- Bed of a ball screw axis on a machine's bridge. It carries 30 kg, centred 200 mm in front, and 2.15 kN of peak thrust.
- Datum: motor end (x), centre line (y), mounting face (z).
- Two rails, 15 mm wide, x 77 to 1,043, y ±41.5, seated at z = 12; M4 every 60 mm from x = 110.
- Screw axis z = 35. Bearing blocks on the rail seats at x 56 to 76 and 1,044 to 1,064: M6 at mid-block, y ±47; 5 mm dowels at x = 62 and 1,058, y ±38.5.
- End plates: M3 at y ±62, z = 6 and 33; at the motor end also dowels at y ±41.5, z = 6.
- Sensors 7 mm high: M3 at x = 193, 233, 1,020, y -14 and -22.
- Bridge threads M6: x = 110, 300, 490, 730, 860, 990, y ±17.
- The carriage passes at z = 40, its 48 mm wide middle at z = 13.8.
- 60 a year; the machine's other axes share this section, 3.4 m in all.

Four beds with one section make 3.4 x 60 = about 200 m a year, enough to justify a die. So the bed is a 6063 channel, 130 mm wide, sawn to 1,065 mm, and not a block milled hollow.

Extruded faces are not true enough for rails. The profile therefore comes with stock on both seats, which are milled together with their 3 mm shoulders. The rails are pushed against these and so lie parallel. The motor end is milled in the same set-up, and its two dowel holes keep the motor in line with the screw.

Between the shoulders the channel is 60 mm wide with a 6 mm floor. The carriage's 48 mm middle passes freely, and sensors (top at 13 mm) and M6 heads (top at 12 mm) stay below its 13.8 mm. The screws to the bridge go through this floor.

The side walls are 6 mm thick and end at 39 mm, 1 mm under the carriage. They stiffen the bed and give the end plates' upper screws their thread.

CAD program (FreeCAD, mm):

```python
"""X base."""

import math
import FreeCAD as App
import Part
from FreeCAD import Vector

UP = Vector(0, 0, 1)
DOWN = Vector(0, 0, -1)
RIGHT = Vector(1, 0, 0)
LEFT = Vector(-1, 0, 0)
SIDES = (-1, 1)
METRIC = {3: {"pitch": 0.5, "core": 2.5, "clear": 3.4},
          4: {"pitch": 0.7, "core": 3.3, "clear": 4.5},
          6: {"pitch": 1, "core": 5, "clear": 6.6}}
LEAD_IN = 0.5
DOWEL_L = 16
DOWEL_TIGHT = 4.98
MODULE_W = 130
WALL_T = 6
WALL_Z = 39
FLOOR_T, SEAT_Z, SHOULDER_Z, CHANNEL_W, SEAT_EDGE, FIXING_Y = 6, 12, 15, 60, 53, 17
RAIL = 15
RAIL_Y = 41.5
RAIL_PITCH = 60
RAIL_GAP = 1
CARRIAGE_L = 128
NUT_FLANGE = 10
NUT_FACE = CARRIAGE_L / 2 - 15
SUPPORT_T = 20
SUPPORT_SCREW_Y = 47
FIXED_X = 56
THRUST_DOWELS = [(6, side * 38.5) for side in SIDES]
MOTOR_DOWELS = [(side * RAIL_Y, SEAT_Z / 2) for side in SIDES]
TAIL_DOWELS = [(SUPPORT_T - x, y) for x, y in THRUST_DOWELS]
RAIL_START = FIXED_X + SUPPORT_T + RAIL_GAP
BUFFER_L = 18
BUFFER_SINK = 10
CUSHION = BUFFER_L - BUFFER_SINK
HOME_X = FIXED_X + SUPPORT_T + CUSHION + CARRIAGE_L / 2
SENSOR_SCREW_Y = (-14, -22)
HOME_SENSOR = 40
FLAG_X = (NUT_FACE - 15, NUT_FACE - 1)
END_SCREWS = [(side * (MODULE_W - WALL_T) / 2, z) for side in SIDES for z in (6, 33)]
LENGTH, STROKE, OVERRUN = 1065, 824, 11
FIXINGS = [110, 300, 490, 730, 860, 990]
TAIL_X = HOME_X + STROKE + CARRIAGE_L / 2 + CUSHION


def on_x(x, points, way=RIGHT):
    return [(Vector(x, y, z), way) for y, z in points]


def on_z(z, points, way=UP):
    return [(Vector(x, y, z), way) for x, y in points]


def drill(body, places, d, depth):
    return body.cut([Part.makeCylinder(d / 2, depth, point, way * -1) for point, way in places])


def cone(body, places, small, large):
    return body.cut([Part.makeCone(large / 2, small / 2, (large - small) / 2, point, way * -1)
                     for point, way in places])


def seat(body, places, d, depth):
    """A reamed or fine-bored hole with its lead-in."""
    body = drill(body, places, d, depth)
    return cone(body, places, d, d + 2 * LEAD_IN)


def dowel_holes(body, places, d):
    """Blind, for half a dowel."""
    return seat(body, places, d, DOWEL_L / 2 + 1.5)


def tap(body, places, m, depth, blind=True):
    body = drill(body, places, m, depth)
    if blind:
        body = drill(body, places, METRIC[m]["core"], depth + 3 * METRIC[m]["pitch"])
    return body


def clear(body, places, m, depth):
    return drill(body, places, METRIC[m]["clear"], depth)


def rail_holes():
    length = TAIL_X - RAIL_GAP - RAIL_START
    count = int((length - 16) // RAIL_PITCH) + 1
    return [RAIL_START + length / 2 + (k - (count - 1) / 2) * RAIL_PITCH for k in range(count)]


def sensor_places():
    """Limit, home and limit: the first two trip as the flag's edge comes over them, the last at the edge of the ball nut's steel flange."""
    near = HOME_X + OVERRUN + FLAG_X[0]
    far = HOME_X + STROKE - OVERRUN + NUT_FACE + NUT_FLANGE
    return [near, near + HOME_SENSOR, far]


def sensor_screws():
    """They lie beside the ball screw, where a straight driver reaches them."""
    return [(x, y) for x in sensor_places() for y in SENSOR_SCREW_Y]


def support_screws(starts):
    return [(x + SUPPORT_T / 2, side * SUPPORT_SCREW_Y) for x in starts for side in SIDES]


def support_dowels():
    return [(start + x, y) for start, dowels in ((FIXED_X, THRUST_DOWELS), (TAIL_X, TAIL_DOWELS)) for x, y in dowels]


def across_rails(xs):
    return [(x, side * RAIL_Y) for x in xs for side in SIDES]


def base_section():
    edge, shoulder, channel, radius = MODULE_W / 2, RAIL_Y - RAIL / 2, CHANNEL_W / 2, 2
    groove = [(edge, 23), (edge - 1.5, 23), (edge - 1.5, 26), (edge, 26)]
    half = [(edge, 0), *groove, (edge, WALL_Z), (edge - WALL_T, WALL_Z), (edge - WALL_T, SEAT_Z - 1),
            (SEAT_EDGE, SEAT_Z - 1), (SEAT_EDGE, SEAT_Z), (shoulder, SEAT_Z), (shoulder, SHOULDER_Z),
            (channel, SHOULDER_Z), (channel, FLOOR_T + radius)]
    right = [Vector(0, y, z) for y, z in half]
    left = [Vector(0, -y, z) for y, z in reversed(half)]

    # round corners between the channel's walls and its floor
    floor_y = channel - radius
    mid_y = floor_y + radius * math.sqrt(0.5)
    mid_z = FLOOR_T + radius - radius * math.sqrt(0.5)
    floor_right, floor_left = Vector(0, floor_y, FLOOR_T), Vector(0, -floor_y, FLOOR_T)
    edges = Part.makePolygon(right).Edges
    edges.append(Part.Arc(right[-1], Vector(0, mid_y, mid_z), floor_right).toShape())
    edges.append(Part.LineSegment(floor_right, floor_left).toShape())
    edges.append(Part.Arc(floor_left, Vector(0, -mid_y, mid_z), left[0]).toShape())
    edges += Part.makePolygon(left).Edges
    edges.append(Part.LineSegment(left[-1], right[0]).toShape())
    return Part.Face(Part.Wire(edges))


def module_base():
    body = base_section().extrude(Vector(LENGTH, 0, 0))
    body = tap(body, on_z(SEAT_Z, across_rails(rail_holes())), 4, SEAT_Z, blind=False)
    body = tap(body, on_z(SEAT_Z, support_screws([FIXED_X, TAIL_X])), 6, SEAT_Z, blind=False)
    body = seat(body, on_z(0, support_dowels(), DOWN), DOWEL_TIGHT, SEAT_Z)
    body = dowel_holes(body, on_x(0, MOTOR_DOWELS, LEFT), DOWEL_TIGHT)
    body = tap(body, on_z(FLOOR_T, sensor_screws()), 3, FLOOR_T, blind=False)
    body = clear(body, on_z(FLOOR_T, [(x, side * FIXING_Y) for x in FIXINGS for side in SIDES]), 6, FLOOR_T)
    return tap(body, on_x(0, END_SCREWS, LEFT) + on_x(LENGTH, END_SCREWS), 3, 10)


result = module_base()
Part.show(result)
```
